- The fixed end of a metal bellows: joins it, leak tight but removable, to a valve's cover.
- Datum: floor of the cover's 44 mm bore. The bore is 5 mm deep in the cover, its top 1 mm flared to let the seal in, and continues at 44 mm through the next plate.
- A tube end, 38 mm inside and 43.9 mm outside, faces the floor from 6.4 mm away.
- On the floor lies the rim of a plastic guide bush, 27 mm across and 1.2 mm thick, which this part must trap. The bush's 20 mm body passes through.
- The bellows is 36 mm outside and 21 mm inside, of 0.1 mm sheet, and starts 2.5 mm above the floor.
- Seal: FKM O-ring 41 x 2.
- Vacuum inside, air outside. Air presses the part down with about 90 N.
- 150 °C bake; 400 needed yearly.

If the O-ring sealed on the floor, its squeeze would depend on how tightly the tube clamps. I seal on the bore instead. A groove with a 41 mm floor leaves 1.5 mm for the 2 mm cord, 25% squeeze, wherever the ring sits lengthwise in the straight part of the bore. The groove ends 3.7 mm above the floor, so the ring seals below the flare and the joint. So it can be 6 mm long with 0.4 mm of play under the tube, and no length has to be held tightly.

The bellows sheet is 0.1 mm, and a thick edge would draw the heat away from its weld. A relief behind the 21 mm bore leaves a lip only 0.4 mm thick to weld to. Above it a 38 mm dish clears the bellows by 1 mm all round and still leaves 1.5 mm of wall behind the groove.

The underside is recessed 27.5 mm x 1.4 mm over the bush's rim. It is 304, turned from bar, with rim, groove and dish cut in one chucking to keep them concentric.

CAD program (CadQuery, mm):

```python
"""Bellows base. Seals in the bore of the bonnet (the cover), so its end play under the drive tube leaves the squeeze at 25%.

The bore's floor is at z = 13, and z points up from it.
"""

import cadquery as cq

EDGE = 0.3  # broken edges
FLANGE_T = 9
SEAL_W = 2.7
SEAL_DEPTH = 1.5
BONNET_X = 2 * FLANGE_T
TUBE_BORE = 38
RECESS_D = 44
RECESS = 5
BASE_L = 6
BASE_WEB = 2.5
BASE_LAND = 1
BELLOWS_BORE = 21
LIP = 0.4
LIP_RELIEF = 1.5
BUSH_RIM_D = 27
BUSH_RIM = 1.2
BASE_X = BONNET_X - RECESS
BASE_SEAL_D = RECESS_D - 2 * SEAL_DEPTH
BELLOWS_X = BASE_X + BASE_WEB
BASE = [BASE_X, (RECESS_D - 0.1, BASE_X + BASE_LAND), (BASE_SEAL_D, BASE_X + BASE_LAND + SEAL_W),
        (RECESS_D - 0.1, BASE_X + BASE_L)]
BASE_INSIDE = [BASE_X, (BUSH_RIM_D + 0.5, BASE_X + BUSH_RIM + 0.2), (BELLOWS_BORE + LIP_RELIEF, BELLOWS_X - LIP),
               (BELLOWS_BORE, BELLOWS_X), (TUBE_BORE, BASE_X + BASE_L)]


def outline(steps, edge=0):
    """The corners of a stepped round, its two ends chamfered by edge."""
    heights = [steps[0]] + [z for _, z in steps[1:]]
    points = [p for (d, z), below in zip(steps[1:], heights) for p in ((d, below), (d, z))]
    if edge:
        (d0, z0), (d1, z1) = points[0], points[-1]
        points = [(d0 - 2 * edge, z0), (d0, z0 + edge), *points[1:-1], (d1, z1 - edge), (d1 - 2 * edge, z1)]
    return points


points = outline(BASE, EDGE) + outline(BASE_INSIDE)[::-1]

result = (
    cq.Workplane("XZ")
    .polyline([(d / 2, z) for d, z in points])
    .close()
    .revolve(360, (0, 0, 0), (0, 1, 0))
)
```
